Needed: 480 small carriers a year, each joining an infrared ranger to a bent sheet foot on a rover's deck.

Heights are from the deck, widths from the centre line, in mm. On the front sits the ranger, whose ears are 1.5 thick and 7 high; two M2.5 screws with nuts hold it at 18.5 either side, 12 up. Its body is 28 wide and lies flat against the carrier. On the back is the foot's upright, 1 thick, 36 wide and 9 high. Four M2 x 3 screws come through it at 9.5 and 14 either side, 6 up, and there is no room for nuts on them because the ranger's body begins 6.5 up.

A finger may press on the ranger with 50 N towards the deck or away from it, 17 in front of the carrier. Indoor use.

With the ranger flat against the front, the four M2 screws must end inside the plate, so it has to hold their threads itself. They reach 2 mm past the foot's sheet; a 2.5 mm plate takes all of that and keeps the tips 0.5 mm short of the ranger.

The finger load bends the plate with about 50 x 18 = 900 N mm. Across the tapped holes 35 mm of width is left, or 36 mm³, so the stress is about 25 MPa and 5052-H32 is ample.

The outline is a plain rectangle of 43 x 16 mm with 1 mm corners, starting 1.5 mm above the deck. It backs the ranger's ears and leaves metal round both 2.7 mm holes. The laser cuts the outline and those two holes; the M2 holes are drilled and tapped in a jig. Then the plate is tumbled and black anodised.

The part in build123d (millimetres):

```python
"""Ranger plate, laid flat: x from the centre line, y the height from the deck, z = 0 the front, where the ranger sits."""

from build123d import *

CLEAR = {2: 2.2, 2.5: 2.7, 3: 3.4, 4: 4.5, 5: 5.5, 6: 6.2, 8: 8.2, 12: 12.2}
RANGER_Z = 12
RANGER_PITCH = 37
RANGER_PLATE = (43, 16, 2.5)
RANGER_PLATE_Z = 1.5
ANGLE_SCREWS_X, ANGLE_SCREW_Z = (-14, -9.5, 9.5, 14), 6
UP = (Align.CENTER, Align.CENTER, Align.MIN)
BOTH = (1, -1)
CUT = Mode.SUBTRACT


def ranger_plate_outline():
    with BuildSketch() as sketch:
        with Locations((0, RANGER_PLATE_Z + RANGER_PLATE[1] / 2)):
            RectangleRounded(RANGER_PLATE[0], RANGER_PLATE[1], 1)
        with Locations([(s * RANGER_PITCH / 2, RANGER_Z) for s in BOTH]):
            Circle(CLEAR[2.5] / 2, mode=CUT)
    return sketch.sketch


sketch = ranger_plate_outline()
with BuildPart() as part:
    extrude(sketch, RANGER_PLATE[2])
    with Locations([(x, ANGLE_SCREW_Z) for x in ANGLE_SCREWS_X]):
        Cylinder(1, RANGER_PLATE[2], align=UP, mode=CUT)

result = part.part
```
